- Packs out the rear foot of a basket hoop so that the hoop stands parallel to the frame.
- At the front foot, a 6.35 mm plate already lies between hoop and frame.
- Datum: midway between the two M8 bolts that hold the foot. They stand one above the other, 28 mm apart.
- Hoop foot: 20 mm square tube, which ends 27 mm below the datum. Each bolt passes through a crush sleeve, 12 mm outside and 9 mm bore, welded in flush with the tube's faces.
- Frame plate: reaches 22 mm forward, 20 mm rearward and 32 mm up from the datum.
- Load: this foot's 29% share of a 65 kg basket and load on a 2.5 g bump, 460 N downward, besides the bolts' clamping.
- Outdoors.
- 600 pieces a year.

The thickness has to equal the plate at the front foot, so the spacer is cut from the same 6.35 mm sheet. S235 is ample: the piece is clamped flat and passes the 460 N by friction.

It measures 34 x 60 mm with 4 mm corners. This supports the full width of the tube and its end, and stays inside the frame plate's edges.

The two holes are 9 mm for M8 bolts, like the bores of the hoop's sleeves, so that the spacer supports the whole end of each sleeve. The extra play of 11 mm holes gains nothing, as the sleeves already hold the bolts to 0.5 mm either way. It also costs the sleeves most of their seat: their 12 mm ends then rest on a ring only 0.5 mm wide, 18 of their 49 mm². That ring yields under the 16 kN of a tightened M8 bolt, and the bolt loses tension. On the whole end the pressure is 325 N/mm² at most, as the tube round it takes a share, and S235 bears about 490 N/mm² in a bolted joint. At least 11 mm of steel remains round each hole.

CAD program (CadQuery, mm):

```python
"""Hoop spacer."""

import cadquery as cq

THICK = 6.35
CLEAR = {3: 3.4, 4: 4.5, 5: 5.5, 6: 6.6, 8: 9, 10: 11, 12: 13}  # bolt holes
SIDES = (1, -1)  # upper hole, lower hole
RAIL_H = 60
HOOP = 20
HOOP_BOLT_GAP = 28

spacer = (
    cq.Workplane("YZ")
    .box(HOOP + 14, RAIL_H, THICK)
    .edges("|X")
    .fillet(4)
    .faces(">X")
    .workplane(origin=(0, 0, 0))
    .pushPoints([(0, s * HOOP_BOLT_GAP / 2) for s in SIDES])
    .hole(CLEAR[8])  # no wider than the sleeves' bores, to support their whole ends
)

result = spacer
```
